This spindle regulates the air that flattens a spray gun's pattern, from fully shut to freely open in three turns of a knob (2.4 mm).

Datum: the inner end of the bush that carries the knob. With the valve open, the knob's stud stands 4.4 mm out of it, 3.9 mm across, with a 1.5 mm cross hole at 2.3 mm for a spring pin. The spindle must then touch the bush's end, which has an M5 hole, as its open stop. The passage ahead, drilled in the aluminium body, is 8 mm wide for 12 mm, then 6 mm. It ends in a 118° floor with a 2.5 mm hole, whose edge is 68.55 mm from the datum.

The jets beyond total 0.88 mm². Air is dry, at 5 bar, and other air flows along the passage past the spindle. An over-tightened knob presses it on its seat with about 200 N; it must not jam. 30,000 a year.

The shape is a long thin rod with a thick end. Turning 57 mm of rod down from 6.5 mm bar would cut most of it to chips, so the thick end is cold headed on 3.5 mm wire, in several blows. That calls for a ductile brass, C260. The point, socket and cross hole are then machined.

The 6.5 mm socket is bored 4 mm wide and 4.6 mm deep for the stud. Its rim is the open stop. The 3.5 mm rod leaves about 19 mm² of passage round it, and buckles only near 2.4 kN.

The point is a 30° cone from 1 to 3.5 mm that shuts on the edge of the 2.5 mm hole. Dry brass on aluminium can have a friction coefficient of 0.5, an angle of 27°, so the 15° flank can stick. After a push of 200 N, pulling it off takes at most 200 × (0.5 / tan 15° − 1), about 170 N. The knob's thread gives that through the spring pin, so it doesn't jam. One turn opens about 1.5 mm², and three turns 3.7 mm², four times the jets. Even then the point reaches 0.4 mm into the hole, which keeps it centred.

The part in CadQuery (millimetres):

```python
"""Fan spindle."""

import math

import cadquery as cq

POINT = 118  # twist drill
EDGE = 0.2


def tip(d, point=POINT): return d / 2 / math.tan(math.radians(point / 2))


SPINDLE_THREAD = (5, 0.8)
FAN_BORE = 6
FAN_SEAT_D = 2.5
FAN_DEPTH = 76
VALVE_TURNS = 3
BUSH_END = -8.5
VALVE_TRAVEL = VALVE_TURNS * SPINDLE_THREAD[1]
SOCKET_D, SOCKET_BORE, SOCKET_DEPTH = 6.5, 4, 4.6  # pinned on the knob's stud; its rim on the bush is the open stop
CROSS_PIN, CROSS_PIN_Z = (1.5, 6), -2.3  # ISO 8752
SOCKET_MOUTH = SOCKET_BORE + 0.4
FAN_SHUT = VALVE_TRAVEL - BUSH_END - FAN_DEPTH - tip(FAN_BORE - FAN_SEAT_D)
FAN_POINT, FAN_ROD, FAN_ANGLE = 1, 3.5, 30
FAN_START = FAN_SHUT - tip(FAN_SEAT_D - FAN_POINT, FAN_ANGLE)

# needle, rod and socket head
spindle = (
    cq.Workplane("XZ")
    .polyline([
        (0, FAN_START),
        (FAN_POINT / 2, FAN_START),
        (FAN_ROD / 2, FAN_SHUT + tip(FAN_ROD - FAN_SEAT_D, FAN_ANGLE)),
        (FAN_ROD / 2, -7.5),
        (SOCKET_D / 2, -5.5),
        (SOCKET_D / 2, -EDGE),
        (SOCKET_D / 2 - EDGE, 0),
        (0, 0),
    ])
    .close()
    .revolve(360, (0, 0), (0, 1))
)

# drilled socket with a countersunk mouth
socket = (
    cq.Workplane("XZ")
    .polyline([
        (0, 0),
        (SOCKET_MOUTH / 2, 0),
        (SOCKET_BORE / 2, -tip(SOCKET_MOUTH - SOCKET_BORE, 60)),
        (SOCKET_BORE / 2, -SOCKET_DEPTH),
        (0, -SOCKET_DEPTH - tip(SOCKET_BORE)),
    ])
    .close()
    .revolve(360, (0, 0), (0, 1))
)

# cross hole for the pin
cross_hole = (
    cq.Workplane("YZ", origin=(0, 0, CROSS_PIN_Z))
    .circle(CROSS_PIN[0] / 2)
    .extrude(SOCKET_D, both=True)
)

result = spindle.cut(socket).cut(cross_hole)
```
